Each wing root of a 2 m drone ends in a rib, where the outer panel slides on. The printed bores further in are loose, so this rib sets where the joiner tubes' sleeves lie. Positions are y aft from the aircraft's nose and z above the wing's chord plane.

- Fit inside a printed root skin 1 mm thick; leading edge at y = 299, chord 467 mm.
- Main sleeve, 17.5 mm outside, at (520, 4); rear sleeve, 11.5 mm, at (650, 0.5).
- Electrical socket, 24 × 10 mm, at (560, 1).
- Coaxial fitting, 5.8 mm, at (582, 1).
- A metal tongue from the panel, 12 × 5 mm, passes at (605, 1).
- Carry 77 N of lift from the panel in a 4 g gust.
- Use at most 4 mm of span; one shape for both sides.
- 80 a year.

What matters is the distance between the two sleeves, and a laser cuts both holes in one pass. The rib is 3 mm birch plywood, and being flat it turns over to serve the other side.

The sleeve holes are 17.7 and 11.7 mm, which leaves a 0.1 mm glue line all round. Lift presses the main sleeve on its hole with 77 / (17.5 × 3) = 1.5 MPa, so 3 mm is enough.

The outline stands 1.2 mm inside the outer surface: the skin plus 0.2 mm for glue. It stops 16 mm short of the trailing edge.

The socket's window has 0.2 mm of play. The tongue's is 12.6 × 5.6 mm, looser, so that the tongue doesn't fight the joiners over the panel's position.

Five windows lighten the plate, four ahead of the main sleeve and one behind the tongue. Between the fittings from main sleeve to tongue, the wood stays whole.

The part in build123d (millimetres):

```python
"""Fuselage rib, drawn with x aft and y up: the brief's y and z.

The variable x is the rib's station along the span. The same code draws the panel's own ribs, beyond ROOT_X; spar, foam and servo bay concern only those.
"""

import math
from functools import cache
from build123d import *

BOND = 0.2  # glue line
PLY, THIN_PLY = 3, 2
WALL = 1.0
ROOT_X, TIP_X = 180, 930
LEAD_Y, LEAD_SWEEP = 200, 29
TRAIL_Y, TRAIL_SWEEP = 718, 15
ROOT_CREST, TIP_CREST = (28, 25), (14, 10)  # above and below the chord plane
FLAP, KNEE, EDGE = 50, 5, 0.9  # elevon's chord; half thickness at the hinge and at the trailing edge
SKIN = 0.4
CONDUIT_D = 12.5
RIB_RIM = 4
RIB_WINDOW = 60
FEED_OFF = 14
FEED_HOLE = 3
RIB_X = (ROOT_X + PLY / 2, 245, 345, 480, 623, 703, 815, TIP_X - PLY / 2)
SPAR_SHARE = 0.24
SPAR_X = (186, 924)
CAP_W = 8
CAP_T = 0.8
LEAD_ROD_D = 2
JOINERS = [(520, 4, 16, 700), (650, 0.5, 10, 500)]  # y, z, diameter, length
SLEEVE = 1.5
REAR_SLEEVE_D = 13
PLUG_Y = 560
COAX_Y = 582
COAX_HOLE = 6
LOOM_X = 200
LOOM_SLOPE = 0.31
FITTING_Z = 1
TONGUE_W, TONGUE_T = 12, 5
ROOT_TONGUE = (605, 15, 4)
ELEVON_X = 390
REAR_WEB = 6.5
BAY = (630, 696, 726, 792)
BLADE_X = -398


def tan(angle):
    return math.tan(math.radians(angle))


def cos(angle):
    return math.cos(math.radians(angle))


def mix(a, b, share):
    return a + (b - a) * share


def lead(x):
    return LEAD_Y + x * tan(LEAD_SWEEP)


def trail(x):
    return TRAIL_Y + x * tan(TRAIL_SWEEP)


def hinge(x):
    return trail(x) - FLAP


def spar(x):
    return mix(lead(x), trail(x), SPAR_SHARE)


def loom(x):
    """The servo lead's way through the ribs."""
    return PLUG_Y + (x - LOOM_X) * LOOM_SLOPE


def along_span(x):
    return (x - ROOT_X) / (TIP_X - ROOT_X)


UP = (0, 0, 1)
SPAR_SWEEP = math.degrees(math.atan((spar(TIP_X) - spar(ROOT_X)) / (TIP_X - ROOT_X)))
LOOM_WAY = Vector(1, LOOM_SLOPE, 0).normalized()


def flank(front, back, crest, inset=0.0, tail=0.0, flap=FLAP, knee=KNEE):
    """One side of an aerofoil as (y, height) from its nose: a curve to the hinge, then a straight to tail short of the trailing edge."""
    length, slope = back - front - flap, (knee - EDGE) / flap
    poles = [(front + u * length, h) for u, h in ((0, 0), (0, 0.55 * crest), (0.12, 1.3 * crest), (0.5, 1.22 * crest), (0.85, knee + 0.15 * length * slope), (1, knee))]
    rates = [(b[0] - a[0], b[1] - a[1]) for a, b in zip(poles, poles[1:])]
    curve = lambda ps, t: [sum(p[k] * math.comb(len(ps) - 1, i) * t**i * (1 - t) ** (len(ps) - 1 - i) for i, p in enumerate(ps)) for k in (0, 1)]
    spots = [(curve(poles, k / 12), curve(rates, k / 12)) for k in range(13)]
    spots += [((back - d, EDGE + d * slope), rates[-1]) for d in (mix(flap, tail, 0.55), tail)]
    out = []
    for (y, h), (dy, dh) in spots:
        depth = inset * math.hypot(dy, dh / cos(LEAD_SWEEP)) / (dy * dy + dh * dh)
        out.append((y + dh * depth, h - dy * depth))
    return out


def smooth(points):
    return Edge.make_spline(points, parameters=list(range(len(points))))


def aerofoil(upper, lower, put):
    """A closed section from two flanks; put turns (y, height) into a point."""
    points = [put(y, h) for y, h in upper[::-1]] + [put(y, -h) for y, h in lower[1:]]
    return Wire([smooth(points), Edge.make_line(points[-1], points[0])])


def wing_flanks(x, inset=0.0, tail=0.0):
    """The panel's upper and lower flank at x, ruled between root and tip."""
    ends = [[flank(lead(at), trail(at), h, inset, tail) for h in crest] for at, crest in ((ROOT_X, ROOT_CREST), (TIP_X, TIP_CREST))]
    return [[(mix(a[0], b[0], along_span(x)), mix(a[1], b[1], along_span(x))) for a, b in zip(root, tip)] for root, tip in zip(*ends)]


def wing_section(x, inset=0.0, tail=0.0):
    return aerofoil(*wing_flanks(x, inset, tail), lambda y, z: (x, y, z))


@cache
def panel(inset=0.0):
    """The left wing panel, drawn in by inset."""
    tail = max(14 * inset - 4, 0)
    return Solid.make_loft([wing_section(x, inset, tail) for x in (ROOT_X - 20, TIP_X + 20)], ruled=True)


@cache
def depth(x, y, inset=0.0):
    """The lowest and highest z of the panel at x, y."""
    return sorted(hit[0].Z for hit in panel(inset).find_intersection_points(Axis((x, y, 0), UP)))


def cap_z(x):
    """The middles of the lower and upper spar cap at x."""
    ends = [depth(at, spar(at), SKIN + BOND + CAP_T / 2) for at in (ROOT_X, TIP_X)]
    return [mix(a, b, along_span(x)) for a, b in zip(*ends)]


def rib_outline(x, thick, inset=SKIN + 0.15):
    """A square-cut plate that fits the swept panel on both of its faces: x aft, y up."""
    inboard, outboard = (wing_flanks(at, inset, 16) for at in (x - thick / 2, x + thick / 2))
    sides = [[(mix(o[0], i[0], min(max(k - 4, 0) / 4, 1)), o[1]) for k, (i, o) in enumerate(zip(a, b))] for a, b in zip(inboard, outboard)]
    return Face(aerofoil(*sides, lambda y, z: (y, z, 0)))


def lead_rod(x):
    """The middle of the rod in the leading edge."""
    return lead(x) + (SKIN + 0.1 + LEAD_ROD_D / 2) / cos(LEAD_SWEEP)


def web_front(x):
    return hinge(x) - (REAR_WEB + THIN_PLY) / cos(TRAIL_SWEEP)


def lightening(x, taken, rim):
    """Windows in the rib at x between the spans of y that are taken."""
    marks, windows, start = sorted([(lead(x), lead(x) + 10), *taken, (hinge(x) - 16, trail(x))]), [], 0
    for (_, past), (end, _) in zip(marks, marks[1:]):
        start = max(start, past)
        count = math.ceil((end - start) / RIB_WINDOW)
        for k in range(count):
            ends = [(y, depth(x, y)[0] + rim, depth(x, y)[1] - rim) for y in (mix(start, end, k / count) + 3, mix(start, end, (k + 1) / count) - 3)]
            least = min(ends[1][0] - ends[0][0], *(high - low for _, low, high in ends))
            if least >= 3.5:
                window = Face(Wire.make_polygon([*((y, low) for y, low, _ in ends), *((y, high) for y, _, high in ends[::-1])]))
                windows.append(window.fillet_2d(min(5, math.floor(0.8 * least) / 2), window.vertices()))
    return windows


def sleeve_outside(joiner, x):
    return REAR_SLEEVE_D if joiner and x > ROOT_X else JOINERS[joiner][2] + SLEEVE


x = ROOT_X - PLY / 2
thick = PLY
holes = [(COAX_Y, FITTING_Z, COAX_HOLE)]
windows = [(PLUG_Y, 24, 10), (ROOT_TONGUE[0], TONGUE_W + 0.4, TONGUE_T + 0.4)]
inset = WALL + BOND

crossed = SPAR_X[0] < x < SPAR_X[1]
holes = [*holes, *((y, z, sleeve_outside(k, x) + BOND) for k, (y, z, _, length) in enumerate(JOINERS) if x < length / 2)]
if crossed and x < -BLADE_X:
    holes.append((loom(x) + FEED_OFF, FITTING_Z, FEED_HOLE))
conduit = crossed and x < BAY[0]
taken = [*((y - d / 2 - 4, y + d / 2 + 4) for y, _, d in holes), *((y - w / 2 - 6, y + w / 2 + 6) for y, w, _ in windows)]
if conduit:
    taken.append((loom(x) - CONDUIT_D / 2 - 3, loom(x) + CONDUIT_D / 2 + 3))
if x > ROOT_X:
    taken.append((spar(x) - 8, spar(x) + 8))
if ROOT_X < x < JOINERS[0][3] / 2:
    taken.append((spar(x), JOINERS[0][0]))  # no window: it carries the spar's load to the joiner
if x == RIB_X[0]:
    holes += [(mix(spar(x), JOINERS[0][0], share), FITTING_Z, 26) for share in (0.3, 0.65)]
if x in RIB_X[4:6]:
    taken.append((spar(x), hinge(x) - 16))  # left solid: it keeps the foam out of the servo bay
if x in (RIB_X[1], RIB_X[-1]):
    taken.append((lead(x), hinge(x) - 16))  # left solid: the foam ends here
skew = lambda width: width / cos(SPAR_SWEEP) + thick * tan(SPAR_SWEEP) + BOND
low, high = cap_z(x)
with BuildPart() as plate:
    with BuildSketch():
        add(rib_outline(x, thick, inset))
        if x > ELEVON_X:
            with Locations((web_front(x - thick / 2) - 0.05, 0)):
                Rectangle(100, 40, align=(Align.MIN, Align.CENTER), mode=Mode.SUBTRACT)
        if crossed:
            with Locations((lead_rod(x + thick / 2) + (LEAD_ROD_D / 2 + 0.1) / cos(LEAD_SWEEP), 0)):
                Rectangle(20, 40, align=(Align.MAX, Align.CENTER), mode=Mode.SUBTRACT)
            with Locations((spar(x), high - CAP_T / 2 - 0.1 + 5), (spar(x), low + CAP_T / 2 + 0.1 - 5)):
                Rectangle(skew(CAP_W), 10, mode=Mode.SUBTRACT)
        if x > ROOT_X:
            with Locations((spar(x), (low + high) / 2)):
                Rectangle(skew(THIN_PLY), 40, align=(Align.CENTER, Align.MAX), mode=Mode.SUBTRACT)
        for y, z, d in holes:
            with Locations((y, z)):
                Circle(d / 2, mode=Mode.SUBTRACT)
        for y, width, height in windows:
            with Locations((y, FITTING_Z)):
                Rectangle(width + BOND, height + BOND, mode=Mode.SUBTRACT)
        if conduit:
            with Locations((loom(x), FITTING_Z)):
                SlotOverall(round(CONDUIT_D / LOOM_WAY.X + thick * LOOM_SLOPE + BOND, 1), CONDUIT_D + BOND, mode=Mode.SUBTRACT)
        for window in lightening(x, taken, inset + RIB_RIM):
            add(window, mode=Mode.SUBTRACT)
    extrude(amount=thick / 2, both=True)

result = plate.part
```
